Turning the coarse knob of this microscope lifts the stage through a pinion and a rack. You are designing the rack.

Take the pinion's axis as datum, with the stage in focus. The pinion has 27 teeth of module 0.5, 20 degrees, and is 16 mm wide. The slide that carries the rack has a flat vertical face 12.25 mm in front of the axis, with M3 threads on its centre line 8 mm below and 29.5 mm above axis height. From focus the stage goes 24.2 mm down and 0.8 mm up. On either side of the pinion, 8.1 mm from the middle, bearing bushes begin that reach further forward than the pinion's teeth.

The stage weighs about 20 N and always loads the same flank. Students may force the knob with 1 N m against a stop, and nothing may break. The mesh is lightly greased. Yearly need: 3,000.

The pitch line lies 12.25 - 6.75 = 5.5 mm from the slide's face. With 0.5 mm of tooth above it, the rack is 6 mm high. At 12 mm wide it passes between the bushes with 2 mm on each side. So I saw it from flat brass bar, 12 x 6 mm, and mill the teeth straight across with a rack cutter, which lets the cutter run out freely. Free-cutting brass takes such small teeth cleanly.

A forced knob puts 1000 / 6.75 = 148 N on the teeth. With a form factor of 0.48 for a rack, the root sees 148 / (12 x 0.5 x 0.48) = 51 MPa, well within what brass bears.

Twenty gaps cover the 25 mm of travel with over 2 mm to spare at each end. The gaps are 0.05 mm wide of nominal for free running; the stage's weight keeps that play to one side.

The two M3 screws sit at the ends. The pinion comes close to the upper one when the stage is down, so the countersinks are deep enough to put the heads just below the tooth roots.

CAD program (build123d, mm):

```python
"""Focus rack, lying on its back. x runs up the slide from the height of the pinion's axis, with the stage in focus;
z points from the pitch line to the pinion, whose axis is at z = 6.75."""

from math import pi, radians, tan
from typing import NamedTuple
from build123d import *

DOWN = (0, 0, -1)
CLEAR = {2: 2.4, 2.5: 2.9, 3: 3.4, 4: 4.5, 5: 5.5}
MODULE, PRESSURE = 0.5, radians(20)  # all gears and racks


class Drilled(NamedTuple):
    """A hole. With a pitch it is tapped; sink is the diameter of a 90 degree countersink."""
    at: tuple
    along: tuple
    d: float
    depth: float
    pitch: float = 0
    blind: bool = False
    sink: float = 0
    ream: bool = False


def outline(points):
    """A face through corners (u, v) or (u, v, radius)."""
    face = Face(Wire.make_polygon([p[:2] for p in points]))
    for u, v, *radius in points:
        if radius:
            face = face.fillet_2d(radius[0], [face.vertices().sort_by_distance((u, v, 0))[0]])
    return face if face.normal_at().Z > 0 else -face


def prism(points, axis, a, b):
    """An outline in the two other axes, extruded from a to b along "x", "y" or "z"."""
    plane = {"x": Plane.YZ.offset(a), "y": Plane.XZ.offset(-b), "z": Plane.XY.offset(a)}[axis]
    return Solid.extrude(plane * outline(points), plane.z_dir * (b - a))


def block(x0, x1, y0, y1, z0, z1):
    return Solid.make_box(abs(x1 - x0), abs(y1 - y0), abs(z1 - z0), Plane((min(x0, x1), min(y0, y1), min(z0, z1))))


def spun(points):
    """A solid of revolution about z from a closed (diameter, z) section."""
    return Solid.revolve(Plane.XZ * outline([(d / 2, *rest) for d, *rest in points]), 360, Axis.Z)


def cut(*tools):
    add(list(tools), mode=Mode.SUBTRACT)


def drill(holes):
    """Cuts holes in the piece that is being built; blind ones end in the drill's point."""
    tools = []
    for h in holes:
        core, deep = h.d - h.pitch, h.depth + 2 * h.pitch
        mouth = [(h.sink, -1), (h.sink, 0), (h.d, (h.sink - h.d) / 2)] if h.sink else [(h.d, -1)]
        end = [(core, h.depth), (core, deep)] * bool(h.pitch) + [(0, deep + 0.3 * core)] if h.blind else [(0, h.depth)]
        tools.append(Plane(h.at, z_dir=h.along).location * spun([(0, -1), *mouth, (h.d, h.depth), *end]))
    if tools:
        cut(*tools)


def rack_gaps(plane, first, last):
    """Tooth gaps along the plane's x, numbered from its origin on the pitch line; the teeth point along its z."""
    half = lambda z: pi * MODULE / 4 + 0.025 + z * tan(PRESSURE)
    low, high = -1.25 * MODULE, 1.2 * MODULE
    gap = prism([(-half(low), low), (half(low), low), (half(high), high), (-half(high), high)], "y", -8, 8)
    return [plane.location * Pos(k * pi * MODULE, 0, 0) * gap for k in range(first, last + 1)]


FOCUS_X = 95
FOCUS_TEETH = 27
FOCUS_R = MODULE * FOCUS_TEETH / 2
TONGUE_X = FOCUS_X - FOCUS_R + MODULE - 6
RACK_SINK = 1.25  # the racks' screws lie below the teeth


class Rack(NamedTuple):
    """x along it from a tooth gap, z = 0 on the pitch line; gaps are counted from x = 0."""
    ends: tuple
    width: float
    back: float
    gaps: tuple
    screws: tuple
    m: int

    def holes(self):
        return [Drilled((x, 0, MODULE), DOWN, CLEAR[self.m], MODULE + self.back, sink=round(2.24 * self.m + 2 * RACK_SINK, 1)) for x in self.screws]


FOCUS_RACK = Rack((-13.5, 35), 12, FOCUS_X - FOCUS_R - TONGUE_X, (-2, 17), (-8, 29.5), 3)
rack = FOCUS_RACK

with BuildPart() as bar:
    add(block(*rack.ends, -rack.width / 2, rack.width / 2, -rack.back, MODULE))
    drill(rack.holes())
    cut(*rack_gaps(Plane.XY, *rack.gaps))

result = bar.part
```
